Six times a year we need a frame that holds the tail skin of a flooded underwater vehicle in shape and ties four lengthwise stringers together. Datum: hull axis at the frame's mid-plane; angles count from the top.

- Skin: inner radius 256.6 mm at the mid-plane, closing by 0.5 mm for each 10 mm aft. M6 screws enter square to it at ±73° and ±158°.
- Stringers: 16 mm wide, at ±90° and ±135°, inner edges at radius 224. An M6 screw comes inward through the middle of each.
- A round electronics housing is lowered in from above. Keep free a radius of 195 mm below the axis and a width of ±195 mm above it.

Half of the 20 kg housing reaches the frame through the stringers, about 150 N with the lift factor. Seawater to 200 m.

The housing comes in from above, so the frame is a U, not a ring. Loads are small, and the threads and the skin's fit set the sizes. I mill it from 20 mm plate in 6061, hard anodised against seawater; at six a year a casting pattern would not pay.

The inside radius is 202 mm, 7 more than asked. Below each stringer notch that leaves 22 mm of metal, tapped right through for the M6 screw. The notches are 16.3 mm wide, with corners relieved to 6 mm radius so that a square stringer seats fully.

The rim leans with the skin, from 257.0 mm at the front to 256.0 at the back, and leaves 0.1 mm of play. The skin's M6 threads are 22 mm deep. The horns end 95 mm above the axis, about 20 mm past the upper screws.

The model, in FreeCAD:

```python
"""Middle tail frame."""

import math
import FreeCAD as App
import Part
from FreeCAD import Vector

HULL_R = 266.5
SKIN = 5
TAPER_START = 1990
TAPER_R1 = 4000
FRAME_GAP = 0.1  # between a frame's rim and the open shell that is screwed onto it
FRAME_PITCH = 235
TAIL_STATIONS = [1952 + k * FRAME_PITCH for k in range(4)]  # three frames and the bulkhead
COVER_ROW = 73  # clock angle of the covers' screws
BELLY_ROW = 158  # of the lower shells' screws
PITCH = {6: 1}
TAP_DRILL = {6: 5}
Z = Vector(0, 0, 1)


def sin(angle):
    return math.sin(math.radians(angle))


def cos(angle):
    return math.cos(math.radians(angle))


def clock(radius, angle):
    """A point in the frame's plane at that clock angle."""
    return Vector(-radius * sin(angle), radius * cos(angle), 0)


def hull_radius(s, depth=0.0):
    """Radius at station s of the surface that lies depth under the tail's outside."""
    return HULL_R - TAPER_R1 + math.sqrt((TAPER_R1 - depth) ** 2 - (s - TAPER_START) ** 2)


def seat_radius(s):
    return hull_radius(s, SKIN + FRAME_GAP)


def drill(shape, place, outward, d, depth):
    """Cuts a hole that goes in from place, against the outward direction."""
    return shape.cut(Part.makeCylinder(d / 2, depth + 1, place + outward, outward * -1))


def tap(shape, place, outward, d, depth):
    """A blind thread, with the tap drill's three pitches below it."""
    shape = drill(shape, place, outward, d, depth)
    return drill(shape, place, outward, TAP_DRILL[d], depth + 3 * PITCH[d])


FRAME_T, CUTTER_R = 20, 6  # a notch's corners are relieved to this radius
SKIN_TAP = 22  # depth of the fairings' threads
STRINGER_T, STRINGER_DEPTH, STRINGER_CLOCKS = 16, 33, (90, -90, 135, -135)
TAIL_FRAME_DEPTH = 55


def notch_radius(s):
    return round(seat_radius(s)) - STRINGER_DEPTH


def rim_disc(s):
    """A frame's blank: its rim leans as the fairing does."""
    return Part.makeCone(seat_radius(s + FRAME_T / 2), seat_radius(s - FRAME_T / 2), FRAME_T, Vector(0, 0, -FRAME_T / 2))


def through(edges):
    """A cutter through the whole frame from the edges of its outline."""
    face = Part.Face(Part.Wire(edges))
    return face.translated(Vector(0, 0, -FRAME_T)).extrude(Vector(0, 0, 2 * FRAME_T))


def notch(radius, angle, width):
    """A notch from that radius outward at a clock angle, its corners relieved sideways."""
    x, shoulder, top = width / 2, radius + 2 * CUTTER_R, HULL_R + 10
    outline = [
        Part.LineSegment(Vector(-x, radius, 0), Vector(x, radius, 0)),
        Part.Arc(Vector(x, radius, 0), Vector(x + CUTTER_R, radius + CUTTER_R, 0), Vector(x, shoulder, 0)),
        Part.LineSegment(Vector(x, shoulder, 0), Vector(x, top, 0)),
        Part.LineSegment(Vector(x, top, 0), Vector(-x, top, 0)),
        Part.LineSegment(Vector(-x, top, 0), Vector(-x, shoulder, 0)),
        Part.Arc(Vector(-x, shoulder, 0), Vector(-x - CUTTER_R, radius + CUTTER_R, 0), Vector(-x, radius, 0)),
    ]
    return through([e.toShape() for e in outline]).rotated(Vector(0, 0, 0), Z, angle)


s = TAIL_STATIONS[1]

inner = round(seat_radius(s)) - TAIL_FRAME_DEPTH
former = rim_disc(s)

# the opening, round below and straight above
opening = [
    Part.Arc(Vector(-inner, 0, 0), Vector(0, -inner, 0), Vector(inner, 0, 0)),
    Part.LineSegment(Vector(inner, 0, 0), Vector(inner, HULL_R, 0)),
    Part.LineSegment(Vector(inner, HULL_R, 0), Vector(-inner, HULL_R, 0)),
    Part.LineSegment(Vector(-inner, HULL_R, 0), Vector(-inner, 0, 0)),
]
former = former.cut(through([e.toShape() for e in opening]))

# the ends of the arms
top = round(seat_radius(s) * cos(COVER_ROW)) + 20
former = former.cut(Part.makeBox(3 * HULL_R, HULL_R, 2 * FRAME_T, Vector(-1.5 * HULL_R, top, -FRAME_T)))

for angle in STRINGER_CLOCKS:
    former = former.cut(notch(notch_radius(s), angle, STRINGER_T + 0.3))

# the fairings' screws, square to the skin
lean = hull_radius(s - 0.5) - hull_radius(s + 0.5)
for angle in (COVER_ROW, -COVER_ROW, BELLY_ROW, -BELLY_ROW):
    normal = (clock(1, angle) - Z * lean).normalize()
    place = clock(hull_radius(s), angle) - normal * (SKIN + FRAME_GAP)
    former = tap(former, place, normal, 6, SKIN_TAP)

# the stringers' screws
for angle in STRINGER_CLOCKS:
    former = drill(former, clock(notch_radius(s), angle), clock(1, angle), 6, TAIL_FRAME_DEPTH - STRINGER_DEPTH + 1)

result = former
Part.show(result)
```
